This part holds the servo that turns a desktop robot arm about its vertical axis. The servo stands on it, shaft up. Take the shaft axis as datum, with x along the case.

- Case: x −11.2 to 33.2, 23 mm wide. Four M2 threads in its underside at x −9 and 31, y ±9.
- Also on the underside: a 6 mm stub on the axis, 3.4 mm long; a pad 1.2 mm proud, reaching x 27.5 and y ±7; two sockets at x 15, whose plugs reach y ±8.1 and must be pushed in from below.
- Four M3 hexagon columns, 4.7 mm across flats, stand on a 51 mm square below the part. Four more stand above it and carry the arm.
- Three servo leads with plugs of 4.5 x 7.8 mm climb past the case from below.

The servo reacts with up to 1.47 N m. Electronics begin 53 mm behind the axis. Indoor use; 3,000 a year.

The part needs a flat seat for the servo, with openings for everything that stands proud of the case. A flat 2 mm disc of 5052 aluminium does this, laser cut in one pass and anodised.

The columns clamp the disc from both sides, so the arm's weight passes straight through the sheet. The servo's torque puts only about 17 N on each M2 screw: 1.47 N m over four screws, 21.9 mm out.

The disc is 80 mm across, which leaves 2.2 mm of metal outside the column holes. One window, 15 mm wide, clears stub and pad. It widens to 19 mm at the plugs, so they go in from below with 1.4 mm to spare at each end.

A slot of 26 x 6 mm, 21 mm from the axis, lets the leads through with their plugs on. A second slot lies opposite.

CAD program (CadQuery, mm):

```python
"""Servo disc."""

import cadquery as cq

SHEET = 2
CLEAR = {2: 2.4, 2.5: 2.9, 3: 3.4, 4: 4.5}
TIE_SLOT = (26, 6)
SERVO_HOLES = [(x, y) for x in (-9, 31) for y in (-9, 9)]
PORT_X = 15
COLUMNS = [(x, y) for x in (-25.5, 25.5) for y in (-25.5, 25.5)]
RING_D = 80


def panel(x0, x1, y0, y1, r0, r1):
    """A rectangular plate, its corners rounded by r0 at x0 and by r1 at x1."""
    return (
        cq.Workplane("XY")
        .center((x0 + x1) / 2, (y0 + y1) / 2)
        .rect(x1 - x0, y1 - y0)
        .extrude(SHEET)
        .edges("|Z and <X")
        .fillet(r0)
        .edges("|Z and >X")
        .fillet(r1)
    )


result = (
    cq.Workplane("XY")
    .circle(RING_D / 2)
    .extrude(SHEET)
    .faces(">Z")
    .workplane()
    .pushPoints([(0, -21), (0, 21)])
    .slot2D(*TIE_SLOT)
    .cutThruAll()
    .pushPoints(COLUMNS)
    .hole(CLEAR[3])
    .pushPoints(SERVO_HOLES)
    .hole(CLEAR[2])
    # room for the servo's stub, pad and plugs
    .cut(panel(-5.5, 28, -7.5, 7.5, 4, 2))
    .cut(panel(PORT_X - 4, PORT_X + 4, -9.5, 9.5, 1, 1))
)
```
